Each of a pool cleaner's two gearmotors needs a mounting plate that drops into a dry plastic housing from above. No screw may pass the housing's wall.

Take the motor's shaft as datum. The motor's face is 37 mm across, with a 12 mm pilot 6.5 long that must pass on into the housing's bore, and four M3 threads on a 31 mm circle, at 45° to upright. On the far side the plate lies flat against two upright ribs, 12 to either side, from 18 below to 15 above. The housing's bore begins 0.9 beyond the ribs' faces. Ledges under those ribs carry it, 18 below.

When the housing is closed, two stops come down on the motor's side, 6 to either side of the middle, to about 24 above. The cover's underside is 41 above, and the lip along its edge hangs down to 37 above and reaches 0.6 from the ribs' faces toward the motor. Peak torque is 1.1 N m. Make 60,000 a year.

Torque sets the feet: 1.1 N m on a ledge 12 mm from the shaft is 92 N, which the plate's 35 mm wide lower edge passes straight into the housing.

A flat steel blank does the whole job, and 60,000 a year pay for a progressive die. The housing is dry, so galvanised sheet is enough. It is 3 mm thick, so 3.5 mm of the pilot pass it, and 2.6 mm of them reach into the housing's bore.

The screws sit 11 mm to either side, right where the ribs bear. Their heads must therefore lie flush, and the four 3.4 mm holes are countersunk to 6.9 mm, which takes 1.75 mm of the thickness.

Upward the plate narrows to a head 16 mm wide, 33 mm above the shaft. Its top 9 mm overlap the stops, so the closed cover holds it upright, and 4 mm remain to the cover's lip.

CAD program (CadQuery, mm):

```python
"""Motor plate. On the motor's face at z = 0, y up. Its feet take the torque, and the cover shuts its head in, so that no screw passes the box's wall."""

import math
import cadquery as cq


def polar(r, degrees):
    return r * math.cos(math.radians(degrees)), r * math.sin(math.radians(degrees))


MOTOR_PLATE = (17.5, 18, 33)
MOTOR_PLATE_T = 3
MOTOR_PCD = 31
MOTOR_PILOT = 12
MOTOR_HOLES, MOTOR_HOLE, COUNTERSINK = [polar(MOTOR_PCD / 2, 45 + 90 * k) for k in range(4)], 3.4, 6.9  # for M3 to ISO 10642


def motor_plate_line():
    half, foot, head = MOTOR_PLATE
    return [(-half, -foot), (half, -foot), (half, foot), (8, head), (-8, head), (-half, foot)]


plate = (
    cq.Workplane("XY")
    .polyline(motor_plate_line())
    .close()
    .extrude(MOTOR_PLATE_T)
)
plate = plate.edges("|Z").edges("not <Y").fillet(3)
plate = plate.edges("|Z").edges("<Y").fillet(1.5)
plate = (
    plate.faces(">Z")
    .workplane(origin=(0, 0, 0))
    .hole(MOTOR_PILOT + 0.2)
    .pushPoints(MOTOR_HOLES)
    .cskHole(MOTOR_HOLE, COUNTERSINK, 90)
)

result = plate
```
